An indexing chain carries motor rotors in steps of 120 mm. Its cross pins are joined at each end by plates of this kind, which turn on the pins in pressed-in dry bushes, 10 mm outside and 4 mm long. Two plates of neighbouring links lap on each pin end, in a room of 8.4 mm.

When the chain rests, the plate's lower edge stands on a strip 10 mm below the pin line. A plastic nest 6 mm thick is held flat against its side by two M3 screws, 10 mm to either side of the middle and 11 mm above the pin line. The drive can pull a pair of plates with 420 N. At 36 in each machine, 720 are needed a year.

The pitch matters most, because errors add up along the chain. I laser-cut the plate from 4 mm S235 and ream both bush seats in one jig, which sets the 120 mm. At 720 a year a stamping die isn't worth its price.

Two 4 mm plates leave 0.4 mm of the 8.4 mm room for free movement. The body is a bar with round ends, 20 mm high, so its lower edge lies 10 mm below the pins and rests on the strip. Beside each 10 mm seat 5 mm of steel remain. Half of 420 N over 2 x 5 x 4 mm² gives about 5 N/mm².

The nest's screws lie above the bar's upper edge. A tab therefore rises to 17 mm above the pin line, 32 mm wide at its top. Its M3 threads get eight turns in 4 mm.

CAD program (FreeCAD, mm):

```python
"""Link plate. It lies flat: x runs along the pin line from the plate's middle, y points up, and the nest sits on the face z = 0."""

import FreeCAD as App
import Part
from FreeCAD import Vector

DOWN = Vector(0, 0, -1)

LEAD_IN = 0.5
STEP = 120
LINK_R, LINK_T, LINK_TAB = 10, 4, 17
LINK_BUSH_D = 10
NEST_W = 32
NEST_SCREW = (10, 11)


def tapped(point, way, size, depth):
    """Threads at their major diameter."""
    return Part.makeCylinder(size / 2, depth, point, way)


def seat(point, way, d, depth):
    """Bored or reamed seats with a lead-in."""
    bore = Part.makeCylinder(d / 2, depth, point, way)
    lead_in = Part.makeCone(d / 2 + LEAD_IN, d / 2, LEAD_IN, point, way)
    return bore.fuse(lead_in)


tab = NEST_W / 2
end = STEP / 2
right = Part.Arc(Vector(end, -LINK_R, 0), Vector(end + LINK_R, 0, 0), Vector(end, LINK_R, 0)).toShape()
top = Part.makePolygon([
    Vector(end, LINK_R, 0),
    Vector(tab + 10, LINK_R, 0),
    Vector(tab, LINK_TAB, 0),
    Vector(-tab, LINK_TAB, 0),
    Vector(-tab - 10, LINK_R, 0),
    Vector(-end, LINK_R, 0),
])
left = Part.Arc(Vector(-end, LINK_R, 0), Vector(-end - LINK_R, 0, 0), Vector(-end, -LINK_R, 0)).toShape()
bottom = Part.makeLine(Vector(-end, -LINK_R, 0), Vector(end, -LINK_R, 0))

outline = Part.Wire([right] + top.Edges + [left, bottom])
link = Part.Face(outline).extrude(DOWN * LINK_T)

for side in (-1, 1):
    link = link.cut(seat(Vector(side * STEP / 2, 0, 0), DOWN, LINK_BUSH_D, LINK_T))
    link = link.cut(tapped(Vector(side * NEST_SCREW[0], NEST_SCREW[1], 0), DOWN, 3, LINK_T))

result = link
Part.show(result)
```
